Please design the block that passes heat from a flat heating element into one column of a 96-well plate. Eight wells of up to 1 ml must go from 20 to 60 °C within 10 minutes.

Datum: the carrier it stands on is z 0, the column's middle y 0.

- Wells: eight at 9 mm pitch, ending in 90 degree cones up to 8 mm across. The cones' sharp points would lie at z 14.6.
- Element: 40 x 7 x 2 mm, 15 W, up to 120 °C. It lies at y 0 on a silicone pad that is 0.8 mm thick when squeezed.
- A thermistor and a thermal fuse, each 3 mm across and 10 mm long, stand up from the carrier at y ±24.
- Two M3 screws come up through the carrier at y ±30.5 and reach 5 mm into the block.
- A rubber apron with an opening of 6.7 x 75.7 mm must seal round it near z 7, while it floats 1 mm up and down.
- The next column's block is centred 9 mm away.

Ethanol and spills reach the top. 4,800 a year.

A flat top would touch only the tips of conical wells. Eight 90 degree cups, 4 mm deep, take nearly the whole cone instead. With their points at z 14.6, the strip is 18.6 mm high.

It is milled from 6061, which conducts well and stores little heat. Eight full wells take 8 x 4.2 x 40 = 1.3 kJ, 90 s at 15 W. The strip's own 22 g take 22 x 0.9 x 40 = 0.8 kJ, 53 s more. Passing heat through the plastic adds to that, so the time is still to be tested.

At 7 mm wide it leaves 2 mm to the next strip for the rubber, so the cups break through its sides near the top. Its 7 x 76 mm outline stretches the apron by 0.15 mm all round. A shallow groove joins the cups.

A recess below, 41 mm long and 2.8 mm deep, presses the element on its pad. The 3.1 mm probe holes leave room for thermal grease. Two M3 threads hold the strip down, and anodising protects it.

The model, in CadQuery:

```python
"""Heater strip."""

import cadquery as cq

PITCH = {2.5: 0.45, 3: 0.5, 4: 0.7}                     # metric coarse threads
PLATE = 6
DECK = 83
WELL = 9
WELL_R = 4
WELL_APEX = 0.6
LEDGE = 7
ROWS = [WELL * (k - 3.5) for k in range(8)]
STRIP_W, STRIP_L, STRIP_R, STRIP_GROOVE, FLOAT = 7, 76, 1, 0.8, 1
CARRIER_TOP = DECK - PLATE - FLOAT
STRIP_H = DECK + LEDGE + WELL_APEX + WELL_R - CARRIER_TOP
ELEMENT_L = 40
ELEMENT_T = 2
PAD_GAP = 0.8
STRIP_SCREW_Y = 30.5
PROBE_D = 3
PROBE_L = 10
PROBE_Y = 24


def drill(body, points, d, depth):
    holes = cq.Workplane("XY").pushPoints(points).circle(d / 2).extrude(depth)
    return body.cut(holes)


def tap(body, points, d, depth):
    """A blind thread, with its core hole three pitches deeper."""
    body = drill(body, points, d, depth)
    return drill(body, points, d - PITCH[d], depth + 3 * PITCH[d])


strip = (
    cq.Workplane("XY")
    .box(STRIP_W, STRIP_L, STRIP_H, centered=(True, True, False))
    .edges("|Z")
    .fillet(STRIP_R)
)
groove = (
    cq.Workplane("XZ", origin=(0, 0, STRIP_H + WELL_R - STRIP_GROOVE))
    .circle(WELL_R)
    .extrude(STRIP_L / 2, both=True)
)
strip = strip.cut(groove)

# each cup takes the whole cone of a well
cone = cq.Solid.makeCone(0, WELL_R, WELL_R)
for y in ROWS:
    strip = strip.cut(cq.Workplane(obj=cone.translate(cq.Vector(0, y, STRIP_H - WELL_R))))

# Element, thermistor and thermal fuse lie in thermal grease
strip = strip.cut(
    cq.Workplane("XY").box(
        STRIP_W, ELEMENT_L + 1, ELEMENT_T + PAD_GAP, centered=(True, True, False)
    )
)
strip = drill(strip, [(0, -PROBE_Y), (0, PROBE_Y)], PROBE_D + 0.1, PROBE_L + 0.2)
strip = tap(strip, [(0, -STRIP_SCREW_Y), (0, STRIP_SCREW_Y)], 3, 6)

result = strip
```
